A two-core lead, 6 mm over its PVC sheath, leaves the floor of a small instrument housing, and a 60 N tug on it must not reach the solder joints inside. Please design the piece that holds it down.

The floor has two round bosses, 6 mm across and 15 mm apart, with the lead running midway between them. Take the boss tops as datum. A rib on the floor crosses under the lead with its top edge 4.6 mm below. Two 2.9 mm tapping screws go into the bosses; their heads are 5.5 mm across and 2.4 mm high. A coil hangs 6.9 mm above the datum and must not be touched. The air inside is warm, and the clamping has to last for the life of the unit. Quantity: 20,000 a year.

A flat bar across both bosses is enough, because the boss height already sets the squeeze: the sheath goes from 6 to 4.6 mm when the bar is screwed home.

I mould it in PBT-GF30 V0, since the glass-filled grade creeps little under a lasting load in warm air. The bar is 23 x 8 mm with round ends and 2.5 mm thick. With the screw heads on top it stands 4.9 mm above the bosses, 2 mm short of the coil. The two 3.2 mm holes clear the screws and leave 2.4 mm of plastic beside them. Its sides have 1 degree of draft from the flat underside, where the two-plate mould parts. Whether it holds 60 N is to be tested.

CAD program (FreeCAD, mm):

```python
"""Cord grip."""

import math

import FreeCAD as App
import Part
from FreeCAD import Vector

DRAFT = 1
GRIP_W = 8
GRIP_T = 2.5
SCREW_Y = 7.5
SCREW_HOLE = 3.2

bottom_r = GRIP_W / 2
top_r = bottom_r - GRIP_T * math.tan(math.radians(DRAFT))

# Straight middle with drafted sides
profile = Part.makePolygon([
    Vector(-bottom_r, -SCREW_Y, 0),
    Vector(bottom_r, -SCREW_Y, 0),
    Vector(top_r, -SCREW_Y, GRIP_T),
    Vector(-top_r, -SCREW_Y, GRIP_T),
    Vector(-bottom_r, -SCREW_Y, 0),
])
middle = Part.Face(profile).extrude(Vector(0, 2 * SCREW_Y, 0))

# Rounded ends, each half a cone
end = Part.makeCone(bottom_r, top_r, GRIP_T, Vector(0, SCREW_Y, 0), Vector(0, 0, 1), 180)
other_end = end.rotated(Vector(0, 0, 0), Vector(0, 0, 1), 180)
grip = middle.multiFuse([end, other_end]).removeSplitter()

# Screw holes
for y in (-SCREW_Y, SCREW_Y):
    grip = grip.cut(Part.makeCylinder(SCREW_HOLE / 2, GRIP_T + 2, Vector(0, y, -1)))

result = grip
Part.show(result)
```
